A track unit rocks freely about its axle, and this part must stop it at 15 degrees either way.

It mounts on the outer face of a chassis beam. That face is 20 mm high and has one lengthwise slot for M5 slot nuts, 46 mm straight below the axle's centre. Measure outward from this face. The unit's flat side plate passes at 40 mm. From it a steel collar, 20 mm in diameter, reaches back to 32 mm. An M8 nut (13 across flats) follows back to 25 mm, and the bolt's end stands at 18.3 mm. The collar's centre swings on a radius of 48 mm about the axle and hangs straight down at rest.

If a belt jams, 40 N m turns the whole unit against the stop, which is 830 N on the collar. A spanner must still reach the nut. Sand gets everywhere. 40 a year.

A curved pocket round the collar gives both stops in one piece. Printing it in PA12 needs no tool for 40 a year.

The block is 100 x 24 mm and 39 mm thick, 1 mm short of the passing side plate. The pocket is 23 mm deep, so its floor clears the bolt's end by 2.3 mm. It is 21 mm wide for the 20 mm collar and follows the 48 mm radius. Its round ends meet the collar at 15 degrees.

Each end offers about 17 mm of height over the 7 mm of collar inside the block. The collar is 1 mm smaller than the pocket, so under 830 N it touches over only some 8 mm of that height. It presses with 15 MPa on average and 19 MPa in the middle, and PA12 yields at about 45 MPa. Between the ends the pocket is open at top and bottom over 36 mm. A spanner gets in there, and sand falls out.

Two M5 screws stand 76 mm apart, outside the pocket. Their heads are sunk until 7 mm of nylon remains, so short screws reach the slot nuts.

The 830 N pushes along the slot, where only friction resists. Nylon keeps up a lasting pressure of about 10 MPa, which is 0.5 kN under a bare 9.5 mm head. With a friction of 0.4, for block and slot nut together, two bare heads would hold some 0.4 kN, half of what is needed. So each head lies on a steel washer 15 mm across, which keeps up 1.5 kN, and the two screws hold 1.2 kN. The bores for heads and washers are 16 mm wide, and the block is long enough to keep 4 mm of wall at its ends.

Behind the collar, 7.5 mm of wall remain before the bore. Taken as a free beam across the 16 mm bore, and only as deep as the 7 mm of collar, this wall sees 38 MPa, still under the yield.

The model, in CadQuery:

```python
"""Stop block. The steel collar on the track unit's bolt meets the ends of its curved pocket, close to the side plate.
The origin is on the axle's centre line, in the plane of the beam's outer face; y points up and z outward."""

import math
import cadquery as cq

FREE = {2.5: 2.9, 3: 3.4, 4: 4.5, 5: 5.5, 6: 6.6, 8: 8.6}  # clearance holes, ISO 273
CELL = 20
AXLE_Z = 76
HUB_DROP = 48
ROCK, STOP_T, STOP_BOLTS, STOP_POCKET, STOP_COLLAR = 15, 39, 76, 23, 20  # stop block

slot_z, play = CELL * 1.5 - AXLE_Z, 0.5
swing = math.radians(ROCK) - play / HUB_DROP
end_x, end_y = HUB_DROP * math.sin(swing), -HUB_DROP * math.cos(swing)  # the collar's end positions

stop = (
    cq.Workplane("XY")
    .moveTo(0, slot_z)
    .rect(STOP_BOLTS + 24, 24)
    .extrude(STOP_T)
    .edges("|Z")
    .fillet(4)
)
stop = (
    stop.faces(">Z")
    .workplane(origin=(0, 0, STOP_T))
    .pushPoints([(-end_x, end_y), (end_x, end_y)])
    .circle(STOP_COLLAR / 2 + play)
    .cutBlind(-STOP_POCKET)
    .moveTo(0, slot_z)
    .rect(36, 24)  # a spanner reaches the nut
    .cutBlind(-STOP_POCKET)
    .pushPoints([(-STOP_BOLTS / 2, slot_z), (STOP_BOLTS / 2, slot_z)])
    .cboreHole(FREE[5], 16, STOP_T - 7)  # for washers 15 across: bare heads would creep into the nylon and let the block slide
)

result = stop
```
